- Closes the left side of an embroidery machine's base, over two motor drivers at 24 V.
- Datum: the machine's middle plane, and the base plate's rear edge and top; distances run left, forward and up.
- Base plate: 8 mm steel, side edge at 294.5 mm, front edge at 252 mm.
- Column: 135 mm to the left, its front at 228 mm forward. Its own sheet sides begin 152 mm up. A hatch on the left one, 63 to 165 mm forward and 161 to 197 mm up, stands out 1.5 mm, and its knob 13.5 mm; two M4 screws hold it.
- A covered guide rail meets the base's front, 160 to 241.5 mm left and up to 97 mm high; its tube, rail and belt run on inside.
- Drivers: 76 mm high, with cables above.
- A bought snap-in handle for the side needs a 112 x 34 mm opening.
- It comes off for repairs; lint and knocks outside.
- 200 a year.

One hood gives a repairer both drivers at once, so I make top, front, rear and side a single piece, open below and towards the column. The column's hatch overhangs the hood's edge by 1.2 mm, and its knob by 13.2 mm, so the hatch comes off first; then the hood lifts straight up. It is 1.5 mm DC01, laser cut and folded, with no tool to pay for, then powder coated.

The walls lie outside the base plate's edges and reach 2 mm below it. Three M4 screws, two in the side and one at the rear, go straight into the plate's edge. The top lies 152 mm above the plate and meets the column's sheet side with a 0.3 mm gap.

The front wall stands ahead of the column, so a narrow return flange runs back to 1 mm from it and shuts the gap. A cut-out in the front, 76 mm wide, lets tube, rail and belt through; the rail's cover hides its edges from 6 mm above the plate up. The side has the handle's opening and a 20 mm hole with a plug. Cut edges are broken 0.3 mm.

Walls no wider than their bends would leave the two outer corners open 2.8 mm from top to foot, and lint would get in. So below the bends the front and rear walls run 3.5 mm further out, and the side wall 1.5 mm further at each end, which leaves 0.5 mm.

Lint would have three more ways in. With a straight inner edge to the top, and a return flange that ended below the front bend, a 3 mm slit would stand open between them. So behind that bend the top runs 3.8 mm further in, over the flange, and stops 1 mm ahead of the column; the flange runs 1.5 mm further up, which again leaves 0.5 mm. At the top of the two outer corners and of the flange's corner, the bends' relief leaves a hole about 2 mm wide; a dab of silicone from inside shuts each after coating. And beside the tube, between the plate and the floor of the rail's cover, the cut-out leaves 35 x 6 mm open. The hood can't close that and still lift over the belt, so with it comes a foam strip, 35 x 20 mm and 8 mm thick, which is stuck on the plate's front edge, with half its depth reaching forward under that floor.

The model, in CadQuery:

```python
"""Left base cover.

x runs right from the machine's middle plane, y to the rear and z up; the base plate's rear edge lies at y = 764 and its top at z = -207.
"""

import cadquery as cq

EDGE_BREAK = 0.3  # on the cut edges of large sheets and tubes that a hand meets
STAND_HALF = 296
BASE_LOW, BASE_Z, BASE_TOP, BASE_FRONT, BODY_REAR, BASE_HALF = -215, -207, -55, 512, 764, 294.5
COVER = 1.5
THROAT = 536
SKIRT_HALF = 135
HANDLE = (670, -165)
PLUG = (735, -109)
Y_RAIL_X = 220
Y_TUBE = 40
RAIL_COVER_TOP = -110
CLEARANCE = 4.5

front, rear, low, relief, gap = BASE_FRONT - COVER, BODY_REAR + COVER, BASE_LOW - 2, 3.5, 0.5
inner = COVER  # bend radii
outer = inner + COVER


def block(x0, x1, y0, y1, z0, z1):
    return cq.Workplane("XY").box(x1 - x0, y1 - y0, z1 - z0, centered=False).translate((x0, y0, z0))


def break_edges(sheet, thick, size):
    """A chamfer on both sides of a sheet's outline and cut-outs."""
    cut = [face for face in sheet.faces().vals() if 2 * face.Area() < thick * face.outerWire().Length()]
    rims = [edge for face in cut if len(face.Edges()) > 3 for edge in face.Edges()]
    edges = [edge for edge in rims if sum(edge.isSame(other) for other in rims) == 1]
    return sheet.newObject(edges).chamfer(size)


# front wall, top and rear wall
cover = (
    cq.Workplane("YZ", origin=(SKIRT_HALF + 0.3, 0, 0))
    .moveTo(rear, low)
    .lineTo(rear, BASE_TOP - outer)
    .tangentArcPoint((-outer, outer))
    .lineTo(front + outer, BASE_TOP)
    .tangentArcPoint((-outer, -outer))
    .lineTo(front, low)
    .lineTo(front + COVER, low)
    .lineTo(front + COVER, BASE_TOP - outer)
    .tangentArcPoint((inner, inner))
    .lineTo(rear - outer, BASE_TOP - COVER)
    .tangentArcPoint((inner, -inner))
    .lineTo(rear - COVER, low)
    .close()
    .extrude(STAND_HALF - relief - SKIRT_HALF - 0.3)
)

# side wall
side = (
    cq.Workplane("XZ", origin=(0, rear - relief, 0))
    .moveTo(STAND_HALF, low)
    .lineTo(STAND_HALF, BASE_TOP - outer)
    .tangentArcPoint((-outer, outer))
    .lineTo(200, BASE_TOP)
    .lineTo(200, BASE_TOP - COVER)
    .lineTo(STAND_HALF - outer, BASE_TOP - COVER)
    .tangentArcPoint((inner, -inner))
    .lineTo(STAND_HALF - COVER, low)
    .close()
    .extrude(rear - front - 2 * relief)
)

# shuts the gap to the column
flange_x = SKIRT_HALF - relief
flange = (
    cq.Workplane("XY", origin=(0, 0, BASE_Z + 1))
    .moveTo(flange_x, THROAT - 1)
    .lineTo(flange_x, front + outer)
    .tangentArcPoint((outer, -outer))
    .lineTo(160, front)
    .lineTo(160, front + COVER)
    .lineTo(flange_x + outer, front + COVER)
    .tangentArcPoint((-inner, inner))
    .lineTo(flange_x + COVER, THROAT - 1)
    .close()
    .extrude(BASE_TOP - relief - BASE_Z - 1)
)
cover = cover.union(side).union(flange)

for y in (front, BODY_REAR):  # below the bends the walls run on, and shut the outer corners
    cover = cover.union(block(STAND_HALF - relief, STAND_HALF, y, y + COVER, low, BASE_TOP - relief))
cover = (
    cover.union(block(BASE_HALF, STAND_HALF, BASE_FRONT + gap, BODY_REAR - gap, low, BASE_TOP - relief))
    # the top runs on over the return flange
    .union(block(flange_x, SKIRT_HALF + relief, front + relief, THROAT - 1, BASE_TOP - COVER, BASE_TOP))
    # and the flange up to it
    .union(block(flange_x, flange_x + COVER, front + relief, THROAT - 1, BASE_TOP - relief, BASE_TOP - COVER - gap))
    # a foam strip on the base plate shuts what this leaves beside the tube
    .cut(block(165, Y_RAIL_X + Y_TUBE / 2 + 1, front, BASE_FRONT, low, RAIL_COVER_TOP - 2))
)

handle = cq.Workplane("YZ", origin=(BASE_HALF, *HANDLE)).rect(112, 34).extrude(COVER).edges("|X").fillet(6)
plug = cq.Workplane("YZ", origin=(BASE_HALF, *PLUG)).circle(20 / 2).extrude(COVER)

# Clearance holes.
side_screws = (
    cq.Workplane("YZ", origin=(BASE_HALF, 0, 0))
    .pushPoints([(y, BASE_Z - 4) for y in (535, 745)])
    .circle(CLEARANCE / 2)
    .extrude(COVER)
)
rear_screw = cq.Workplane("XZ", origin=(150, rear, BASE_Z - 4)).circle(CLEARANCE / 2).extrude(COVER)
cover = cover.cut(handle).cut(plug).cut(side_screws).cut(rear_screw)

result = break_edges(cover.mirror("YZ"), COVER, EDGE_BREAK)
```
